- Carries the soft PTFE tip of a 500 µL glass syringe and joins it to the button that the pump grips.
- Barrel: 4.61 mm bore, 30 mm stroke.
- Length from the tip's wetted face to the button's end: 47.2 mm. The tip takes 6.8 mm of it, the button 7.6.
- Tip: bore 2.9 mm, 6.2 deep. Three sealing ribs lie within 2.5 mm of the wetted face. Its stem can be swaged inward.
- An O-ring, 2 mm inside with 0.6 mm cord, is to press the last rib outward from within the tip's bore, its middle 4.55 mm from the stem's end.
- Button: reamed bore 2.5 mm, 5.8 deep.
- Load: about 36 N, both ways at most. Acid or bleach may creep past the ribs.
- 1,500 a year.

Reagent can reach this rod, so it is 316, turned in one piece 44 mm long. That stands traces of most acids, but hydrochloric acid and bleach pit it, above all in the crevices under the tip. For pumps that handle either, the rod must be turned from alloy C-276 instead: flushing the syringe with water doesn't reach what has crept under the tip. The shank is 3 mm and leaves 0.8 mm to the glass all round. Its 32.8 mm follow from 47.2 less tip and button.

Soft PTFE alone would shrink away from the glass. The front end is therefore a core of 2.96 mm that stretches the tip's bore and runs under the two rear ribs; the tip's solid floor backs the first. Under the last rib a groove with a 2 mm floor leaves 0.48 mm for the 0.6 mm cord, a squeeze of a fifth. This is the weakest section: 36 N on 3.1 mm² is 11 MPa.

Two necks of 2.2 mm, each 1 mm wide, take the swaged stem, so the tip can't slip either way.

The other end is a 2.52 mm spigot, pressed into the button. Turning rod and button from one bar would mean cutting a long, slender shank from thick stock.

CAD program (FreeCAD, mm):

```python
"""Plunger rod. Origin: the core's root, at the tip's end."""

import FreeCAD as App
import Part
from FreeCAD import Vector

MOUTH = 0.2  # the lead-in at the spigot's end takes this off the radius
LINER_END = 17.5
TIP_L = 6.8
TIP_RIBS = 3
TIP_RIB_PITCH = 1
TIP_RIB_W = 0.5
TIP_FLOOR = 0.6
CORE_D, CORE_LEAD_IN = 2.96, (0.15, 0.4)
TIP_RING, TIP_RING_GROOVE = (2, 0.6), 0.8  # an O-ring, squeezed by a fifth, keeps the last rib on the glass as the PTFE creeps or cools
CORE_NECK_D, CORE_NECK_W, CORE_NECKS = 2.2, 1, (0.6, 2.4)  # the tip's stem is swaged into two necks, which take the drag both ways
ROD_D = 3
SPIGOT_D, SPIGOT_L, SPIGOT_PRESS = 2.5, 5, 0.02  # H7/s6: the rod is too slender to turn from the button's bar and is pressed into it
BUTTON_L = 7.6
SYRINGE_L = 64.7
ROD_L = SYRINGE_L - BUTTON_L - LINER_END - TIP_L


def section(u, v):
    """The corners of a rectangle that spans u and v."""
    return [(u[a], v[b]) for a, b in ((0, 0), (1, 0), (1, 1), (0, 1))]


def half_section(wall):
    """Closes a turned wall on its axis."""
    return [(0, wall[0][1])] + wall + [(0, wall[-1][1])]


def turned(corners):
    """Revolves a polygon of (radius, z) corners about Z."""
    points = [Vector(r, 0, z) for r, z in corners]
    face = Part.Face(Part.makePolygon(points + points[:1]))
    return face.revolve(Vector(0, 0, 0), Vector(0, 0, 1), 360)


TIP_LAND = (TIP_RIBS - 1) * TIP_RIB_PITCH + TIP_RIB_W
CORE_L, TIP_RING_Z = TIP_L - TIP_FLOOR, TIP_L - TIP_LAND + TIP_RIB_W / 2  # from the stem's end
SPIGOT_R = (SPIGOT_D + SPIGOT_PRESS) / 2
ROD_WALL = [(SPIGOT_R - MOUTH, -ROD_L - SPIGOT_L), (SPIGOT_R, 0.5 - ROD_L - SPIGOT_L), (SPIGOT_R, -ROD_L), (ROD_D / 2, -ROD_L), (ROD_D / 2, 0),
            (CORE_D / 2, 0), (CORE_D / 2, CORE_L - CORE_LEAD_IN[1]), (CORE_D / 2 - CORE_LEAD_IN[0], CORE_L)]
CORE_GROOVES = [(TIP_RING[0] / 2, TIP_RING_Z - TIP_RING_GROOVE / 2, TIP_RING_Z + TIP_RING_GROOVE / 2), *[(CORE_NECK_D / 2, z, z + CORE_NECK_W) for z in CORE_NECKS[::-1]]]  # floor and flanks

rod = turned(half_section(ROD_WALL))
for floor, *flanks in CORE_GROOVES:
    rod = rod.cut(turned(section((floor, ROD_D), flanks)))

result = rod
Part.show(result)
```
